A robot's wrist joint must measure its own output torque, up to 34 N m, while it carries the next link and the same moment as tilt. You design the body; two foil shear gauges of 4 x 3 mm are bonded to it.

Zero is the middle of the joint's band, heights grow toward the next link. The output hub is 35 mm across and ends at 12.5. A fixed cap stands round it: a nose of radius 24.6 up to height 10.5, and a flange at 3.1 that reaches out to radius 33.3. A felt ring on that flange must be squeezed to 0.5 mm. The next link's shell has a 61 mm bore and covers 4.7 to 13.7. A slip ring 12.5 across comes up through the middle, and a small circuit board lies on top.

Joint faces may be greasy, friction 0.11. Spray outside. We need 900 a year.

Torque has to pass through something that strains measurably and returns to zero, so I turn a wheel from 7075 and mill six spokes into it.

Each spoke is 4 mm wide, 5.5 mm deep and 5.2 mm long, just enough for a gauge. At 34 N m it carries 34 / (6 x 0.0221) = 256 N, or 17 MPa of shear at mid-width and about 650 microstrain. Tilt adds some 66 MPa of bending, which 7075 bears easily. The gauges go on two opposite spokes.

The hub is centred on the 35 mm output. Nine M3 screws of 2.8 kN on a 26 mm circle hold 36 N m by friction. That is only 6% over the peak, so their tightening is controlled.

The rim reaches down round the cap's nose with 0.5 mm of air, and its foot leaves 0.5 mm for the felt. Outside, it takes the shell with 0.06 mm of play, ten radial M3 threads and a key pin. A 13.5 mm bore passes the slip ring.

The model, in build123d:

```python
"""Small torque sensor."""

import math
from types import SimpleNamespace as Sizes
from build123d import *

SEAM = 0.2  # gap on each side of a band or between two covers
SLIP = 0.04
SEAT_PLAY = 0.06
DOWEL_PRESS = 0.03
DOWEL_PLAY = 0.1
LEAD = 0.4  # lead-in chamfers
THIN_BOARD = 1.2
LARGE = Sizes(
    name="Large", r=46, half=15, seat=41, spigot=9.5, dome=3.0,  # band radius and half width, shell seat radius and length, fullness of the dome
    bearing=(40, 65, 10), seal=(45, 52, 4), nose=34.3, cap_screw=(3, 10), cap_circle=38.5, cap_start=0,
    gear=20, teeth_d=50.8, ring_d=70, ring_wide=6, ring_circle=31, ring_screw=(3, 14), scallop=6.4, support=35.2, cover_circle=32.5,
    cup_long=14, boss=(20, 36, 3), cup_circle=14.5, cup_screw=(4, 12), cam_circle=12, cam_screw=(2.5, 12),
    motor_d=60, gap_d=43, rotor_bore=33, stack=10, winding=4.5, rim=1.8, rotor_bearing=(30, 37, 4), bearing_boss=21,
    hub_circle=17, hub_screw=(4, 10), dowel=(4, 10), shell_screw=(3, 8), sensor_hub=25, sensor_thick=7, spoke=6,
    rated=32, peak=74, speed=80, gear_rated=34, motor_rated=0.5, static=10.6,
    grams=Sizes(ring=72, cup=20, cam=45, stator=138, rotor=54, outer=93, inner=67))
SMALL = Sizes(
    name="Small", r=35, half=13.5, seat=30.5, spigot=9, dome=2.9,
    bearing=(30, 46, 8), seal=(35, 42, 4), nose=24.6, cap_screw=(2.5, 8), cap_circle=28, cap_start=7.5,  # the cap's screws stand beside the ring gear's
    gear=17, teeth_d=43.2, ring_d=56, ring_wide=5, ring_circle=25, ring_screw=(2.5, 12), scallop=5.3, support=29.4, cover_circle=27.2,
    cup_long=12.5, boss=(17, 29, 2.5), cup_circle=11.5, cup_screw=(3, 10), cam_circle=10.6, cam_screw=(2, 10),
    motor_d=50, gap_d=35, rotor_bore=26, stack=8, winding=4, rim=1.6, rotor_bearing=(25, 32, 4), bearing_boss=17.3,
    hub_circle=13, hub_screw=(3, 8), dowel=(3, 8), shell_screw=(3, 6), sensor_hub=19.5, sensor_thick=5.5, spoke=4,
    rated=13, peak=34, speed=70, gear_rated=16, motor_rated=0.25, static=4.6,
    grams=Sizes(ring=37, cup=13, cam=28, stator=82, rotor=27, outer=30, inner=22))
BAND_WALL = 1.7
SHELL_SCREWS = tuple(range(45, 316, 30))  # none faces the link's neck
SHELL_KEY = Sizes(dowel=(3, 6), angle=15, proud=2.4, z=2.2, notch=4)  # a pin in each seat keys the shell by a notch in its spigot
SPOKES = 6
HUB_DOWELS = (30,)
HUB_SCREWS = tuple(a for a in range(60, 361, 30) if a % 180 != 90)  # between the cup's; two places are left to the sensor board's screws
BEARING_FLOOR = -2
CLAMP_PLATE = 2.5
SUPPORT_FLOOR = 2.5
COVER = Sizes(plate=3, bore=37, wall=1.3, flange=3.2, pilot=1.7, gap=0.3, screws=3, screw=(2, 8), boss=(5, 1.5), notch=(14, 2.5))
MOTOR_RING = Sizes(seat=25, bore=26.4, d=34, face=2, long=4, poles=28, track=15.1)  # it has as many poles as the motor
OUTPUT_RING = Sizes(sleeve=16.6, d=24.4, face=1.5, long=4, poles=(24, 22), tracks=(10.5, 6.2))  # the phase between its two tracks gives the absolute angle; the motor's ring comes off past it
READER_GAP = 1.7  # from the rings' faces to the drive board
WIRE_HOSE = Sizes(bore=4.76, d=6.35, long=46, proud=1.5, hole=6.1)  # a soft coupling: pushed on the slip ring's spindle, squeezed in the drive board's hole
SENSOR_CIRCLE = 12
SENSOR_SCREW = (2, 8)
SENSOR_BORE = 13.5
SPACER = (2.2, 4, 2)
for s in (LARGE, SMALL):  # heights along the axis
    s.end = s.half + SEAM
    s.tip = s.end - s.spigot
    s.shoulder = s.r - BAND_WALL - SLIP / 2
    s.bearing_top = BEARING_FLOOR + s.bearing[2]
    s.cap_top = s.bearing_top + s.seal[2] + 0.5
    s.cap_flange = s.tip - 1.6
    s.hub_top = s.cap_top + 2
    s.sensor_top = s.hub_top + s.sensor_thick
    s.sensor_board = s.sensor_top + SPACER[2]
    s.web_top = s.sensor_top - 1.5
    s.cup_floor = BEARING_FLOOR - CLAMP_PLATE
    s.ring_back = s.cup_floor - s.cup_long
    s.ring_front = s.ring_back + s.ring_wide
    s.floor = s.ring_back - SUPPORT_FLOOR
    s.shaft_nose = s.ring_back - 0.8
    s.stack_front = s.floor - 2 - s.winding
    s.stack_back = s.stack_front - s.stack
    s.screw_z = s.end - s.spigot / 2
    s.support_end = s.stack_back + COVER.pilot + COVER.gap
    s.cover_back = s.stack_back - s.winding - 0.6 - COVER.plate
    s.ring_face = s.cover_back + READER_GAP
    s.hub_end = s.ring_face + OUTPUT_RING.face
    s.shaft_end = s.ring_face + MOTOR_RING.face
    s.shaft_bearing = s.ring_face + OUTPUT_RING.long
    s.board_back = s.cover_back - THIN_BOARD
    s.hose_end = s.board_back - WIRE_HOSE.proud
    s.slip_ring = s.hose_end + WIRE_HOSE.long + 0.5
    s.coil_room = s.motor_d / 2 - s.rim + 0.4
PITCH = {2: 0.4, 2.5: 0.45, 3: 0.5, 4: 0.7, 5: 0.8, 6: 1.0}
CLEARANCE = {2: 2.4, 2.5: 2.9, 3: 3.4, 4: 4.5, 5: 5.5}
CAP_HEAD = {2: 3.8, 2.5: 4.5, 3: 5.5, 4: 7, 5: 8.5}
FLIP = Rot(180, 0, 0)


def polar(r, angle, at=(0, 0)):
    return (at[0] + r * math.cos(math.radians(angle)), at[1] + r * math.sin(math.radians(angle)))


def ring_of(r, count, z, start=0, down=False):
    """Places on a bolt circle, with Z out of the face."""
    return around(r, [start + 360 * k / count for k in range(count)], z, down)


def around(r, angles, z, down=False):
    return [Pos(*polar(r, a), z) * (FLIP if down else Pos()) for a in angles]


def radial(r, angles, z):
    """Places on a cylinder, with Z outward."""
    return [Rot(0, 0, a) * Pos(r, 0, z) * Rot(0, 90, 0) for a in angles]


def profile(*corners):
    """Half section of a turned piece: corners (radius, z), or (radius, z, chamfer)."""
    points = []
    for before, corner, after in zip(corners[-1:] + corners[:-1], corners, corners[1:] + corners[:1]):
        at = Vector(corner[:2])
        points += [at + (Vector(other[:2]) - at).normalized() * corner[2] for other in (before, after)] if corner[2:] else [at]
    return Plane.XZ * Face(Wire.make_polygon(points))


def holes(places, d, depth, **more):
    """A pattern of holes. more: through, tap (depth of thread), ream, sink (diameter), bore (diameter, depth)."""
    return Sizes(**{"places": places, "d": d, "depth": depth, "through": False, "tap": 0, "ream": False, "sink": 0, "bore": None, **more})


def tapped(places, d, grip, through=False):
    """Threads for screws that go in by grip."""
    if through:
        return holes(places, d, grip, tap=grip, through=True)
    return holes(places, d, round(grip + 4 * PITCH[d], 1), tap=round(grip + 2 * PITCH[d], 1))


def clear(places, d, wall, **head):
    return holes(places, CLEARANCE[d], wall, through=True, **head)


def dowel_seats(places, d, depth, through=False):
    return holes(places, round(d - DOWEL_PRESS, 2), depth if through else depth + 0.8, through=through, ream=True)


def drills(*patterns):
    """What the drills take away, as one solid a hole."""
    tools = []
    for h in patterns:
        r = (h.d - PITCH[h.d] if h.tap and not h.through else h.d) / 2
        mouth = [(h.sink / 2 + 0.1, 0.1), (h.d / 2, (h.d - h.sink) / 2)] if h.sink else [(h.d / 2, 0.1)]
        if h.bore:
            mouth = [(h.bore[0] / 2, 0.1), (h.bore[0] / 2, -h.bore[1]), (h.d / 2, -h.bore[1])]
        thread = [(h.d / 2, -h.tap), (r, -h.tap)] if r < h.d / 2 else []
        point = 0 if h.through else r * math.tan(math.radians(31))
        tool = Solid.revolve(profile((0, 0.1), *mouth, *thread, (r, -h.depth), (0, -h.depth - point)), 360, Axis.Z)
        tools += [place * tool for place in h.places]
    return tools


def spigot_radius(joint):
    return joint.r - BAND_WALL - SEAM


def seat_holes(s, z, through=0.0):
    """Threads for a shell's screws."""
    grip = s.shell_screw[1] + 0.15 - (spigot_radius(s) - s.seat)
    return tapped(radial(s.seat, SHELL_SCREWS, z), s.shell_screw[0], through or grip, through=bool(through))


def key_seat(s, side, through=0.0):
    """For the pin that keys a shell; side is 1 at the output and -1 at the motor."""
    d, length = SHELL_KEY.dowel
    return dowel_seats(radial(s.seat, [side * SHELL_KEY.angle], side * (s.tip + SHELL_KEY.z)), d, through or length - SHELL_KEY.proud, through=bool(through))


def sensor_holes(s):
    d = s.hub_screw[0]
    return [clear(around(s.hub_circle, HUB_SCREWS, s.sensor_top), d, s.sensor_thick, bore=(CAP_HEAD[d] + 0.5, d + 0.2)),
            tapped(ring_of(SENSOR_CIRCLE, 2, s.sensor_top, 90), SENSOR_SCREW[0], s.sensor_thick, through=True),
            seat_holes(s, s.screw_z, through=s.seat - s.nose - 0.3),
            holes(around(s.hub_circle, HUB_DOWELS, s.sensor_top), s.dowel[0] + DOWEL_PLAY, s.sensor_thick, through=True, ream=True),
            key_seat(s, 1, through=s.seat - s.nose - 0.3)]


s = SMALL

seat, rim, flange, under = s.seat - SEAT_PLAY / 2, s.nose + 0.5, s.shoulder - 0.5, s.cap_top + 0.5
pilot = s.seal[0] / 2 + SLIP / 2
with BuildPart() as sensor:
    revolve(profile((rim, s.cap_flange + 0.5, 0.2), (flange, s.cap_flange + 0.5), (flange, s.tip), (seat, s.tip), (seat, s.end, LEAD), (seat - 1.5, s.end), (seat - 1.5, s.web_top, LEAD),
                    (s.sensor_hub - 2, s.web_top), (s.sensor_hub - 2, s.sensor_top, 0.2), (SENSOR_BORE / 2, s.sensor_top, 0.3), (SENSOR_BORE / 2, s.hub_top),
                    (pilot, s.hub_top), (pilot, under, 0.3), (rim, under)), Axis.Z)
    with BuildSketch(Plane.XY.offset(s.web_top)) as windows:
        Circle(rim - 0.4)
        Circle(s.sensor_hub, mode=Mode.SUBTRACT)
        for k in range(SPOKES // 2):
            Rectangle(2 * s.r, s.spoke, rotation=30 + 60 * k, mode=Mode.SUBTRACT)
        fillet(windows.vertices(), 2.1)
    extrude(amount=under - s.web_top, mode=Mode.SUBTRACT)
    add(drills(*sensor_holes(s)), mode=Mode.SUBTRACT)

result = sensor.part
```
